- A roller bearing's inner ring has a 6 mm radial hole through which its rollers are loaded. This part closes the hole afterwards and carries the rollers across it.
- Positions are radii from the bearing's axis, in the plane of the rollers.
- The hole runs from the ring's bore at 18.3 to its outer land at 24.5. Nothing may stand past either.
- Rollers: 4 diameter, on a circle of radius 25, axes alternately at ±45°. They run in a 90° groove whose flanks would meet at 22.17.
- The ring has a blind hole of 2.00, parallel to the axis, that crosses the loading hole at radius 20.2 and opens at the back.
- Up to two rollers at once press on it, about 250 N each at 45°. It must not move or leave a step in the track.
- 5,000 needed each year, running in grease.

A step in the track would hammer every roller, so the groove can't be finished on a loose plug. I turn the plug from 100Cr6 bar with its groove and cross hole, harden it and grind the shank to 5.995 mm, 0.005 under its hole. The groove is then ground flush with the ring's, with the plug pinned in. The pin for grinding is also 2.02 mm, but long and headed, so that it can be drawn from the blind hole again and the plug taken out to load the rollers. Each plug stays with its ring and goes back the same way round.

It reaches from radius 18.4 to 24.4, so it stays inside both limits, and its ends are chamfered 0.3 mm.

The 2.02 mm cross hole takes an oversize dowel, which presses into the ring's 2.00 mm hole and fits size on size here. It stops the plug from turning as well as sliding. Two rollers push inward with 2 × 250 × 0.707 = 354 N; over two pin sections of 3.2 mm² that is 55 MPa of shear, which is little for a hardened pin.

The model, in CadQuery:

```python
"""Loading plug. Closes the loading hole and carries its share of the inner groove, ground flush with the ring's.

Z is the bearing's axis, the plug lies along X, and the plane of the rollers is at z = 8.2.
"""

from math import sqrt
import cadquery as cq

EDGE = 0.3  # chamfer on both ends
ROLLER_PCD, ROLLER_Z = 50, 8.2
ROLLER_D = 4
TRACK_DEPTH = ROLLER_D / sqrt(2)  # from the roller circle to the apex of each 90 degree groove
RELIEF_WIDTH, RELIEF_DEPTH = 0.8, 2.9  # wheel run-out at the apex, from the roller circle
PLUG_HOLE, PLUG_PLAY, PLUG_LENGTH, PLUG_FOOT_R = 6, 0.005, 6, 18.4  # the plug is ground to suit its hole
PIN_D = 2
PIN_GRIP = 0.02
PIN_R = 20.2


def track(side, land_r, depth=TRACK_DEPTH):
    """The roller groove from rear to front, sunk into a land: side is 1 in the outer ring and -1 in the inner."""
    apex = ROLLER_PCD / 2 + side * depth
    half = [(land_r, abs(apex - land_r)), (apex - side * RELIEF_WIDTH / 2, RELIEF_WIDTH / 2),
            (ROLLER_PCD / 2 + side * RELIEF_DEPTH, RELIEF_WIDTH / 2)]
    return [(r, ROLLER_Z - h) for r, h in half] + [(r, ROLLER_Z + h) for r, h in half[::-1]]


plug = (
    cq.Workplane("YZ", origin=(PLUG_FOOT_R, 0, ROLLER_Z))
    .circle((PLUG_HOLE - PLUG_PLAY) / 2)
    .extrude(PLUG_LENGTH)
    .faces("<X or >X")
    .edges()
    .chamfer(EDGE)
)
groove = cq.Workplane("XZ").polyline(track(-1, ROLLER_PCD / 2)).close().revolve(360, (0, 0, 0), (0, 1, 0))
pin_hole = (
    cq.Workplane("XY", origin=(PIN_R, 0, ROLLER_Z))
    .circle((PIN_D + PIN_GRIP) / 2)
    .extrude(PLUG_HOLE, both=True)
)

result = plug.cut(groove).cut(pin_hole)
```
